- Purpose: keep a wheelchair's swinging arm on its fixed spindle.
- Datum: the spindle's axis and its flat end face.
- The end face is a ring, 40 mm outside and 20 mm inside. Two leads, 5 and 3.5 mm, come out of the bore and sweep across the washer's outer face as the arm turns through 95°.
- A wave spring, 40.4 × 46 mm, lies round the spindle's end and presses on the washer with 300 N.
- A sideways pull on the arm may add 400 N.
- A 4 mm proximity switch is pushed into the spindle's end after the washer is on, 16.5 mm from the axis.
- The hub is closed, but the arm must come off for repair.
- 1,000 a year.

Spring and pull together are 700 N, on an overhang of only 3 mm beyond the spindle, so strength does not set the thickness. The leads do: nothing may stand up in their path. Three M4 countersunk screws on a 31 mm circle lie flush, and their heads are about 2.5 mm deep, which asks for a 3 mm plate.

The washer is 46 mm across to cover the whole wave spring. Its 19 mm bore is slightly smaller than the spindle's, so a snap bush can line the edge where the leads bend. A 6 mm hole lets the switch through, midway between two screws.

S235 is enough. The ring is laser-cut, its screw holes are drilled and countersunk, and it is tumbled to take the burrs off before zinc plating.

The part in FreeCAD (millimetres):

```python
"""End washer. Its screws lie flush, since the arm's leads sweep over them; the latch's switch goes in through the small hole."""

import math
import FreeCAD as App
import Part
from FreeCAD import Vector

ARM_Y = 248
CLEAR = {2.5: 2.9, 3: 3.4, 4: 4.5, 5: 5.5, 6: 6.6, 8: 9}
JOURNAL = 40
WAY_D = 20
END_WASHER_T = 3
END_PCD = 31
FRICTION_D = 46
LATCH_NOSE = JOURNAL / 2 + 0.5
LATCH_D = 12
LATCH_OUT = 6.5
SWITCH_GAP = 0.8
SWITCH_IN = 2.5


def cosd(angle):
    return math.cos(math.radians(angle))


def sind(angle):
    return math.sin(math.radians(angle))


def circle_of(diameter, count, start=0):
    return [(diameter / 2 * cosd(start + 360 * k / count), diameter / 2 * sind(start + 360 * k / count)) for k in range(count)]


def ring(outside, bore, length, z=0):
    base = Vector(0, 0, z)
    return Part.makeCylinder(outside / 2, length, base).cut(Part.makeCylinder(bore / 2, length, base))


END_SCREWS, END_HEAD, END_BORE = circle_of(END_PCD, 3, 60), 9, WAY_D - 1
ARM_SWITCH = Vector(LATCH_NOSE - LATCH_OUT + SWITCH_IN, 0, ARM_Y + LATCH_D / 2 + SWITCH_GAP)

part = ring(FRICTION_D, END_BORE, END_WASHER_T)
for x, y in END_SCREWS:
    part = part.cut(Part.makeCylinder(CLEAR[4] / 2, END_WASHER_T + 2, Vector(x, y, -1)))
    # 90 degree countersink, as deep as its radius
    part = part.cut(Part.makeCone(0, END_HEAD / 2, END_HEAD / 2, Vector(x, y, END_WASHER_T - END_HEAD / 2)))
part = part.cut(Part.makeCylinder(3, END_WASHER_T + 2, Vector(ARM_SWITCH.x, 0, -1)))

result = part
Part.show(result)
```
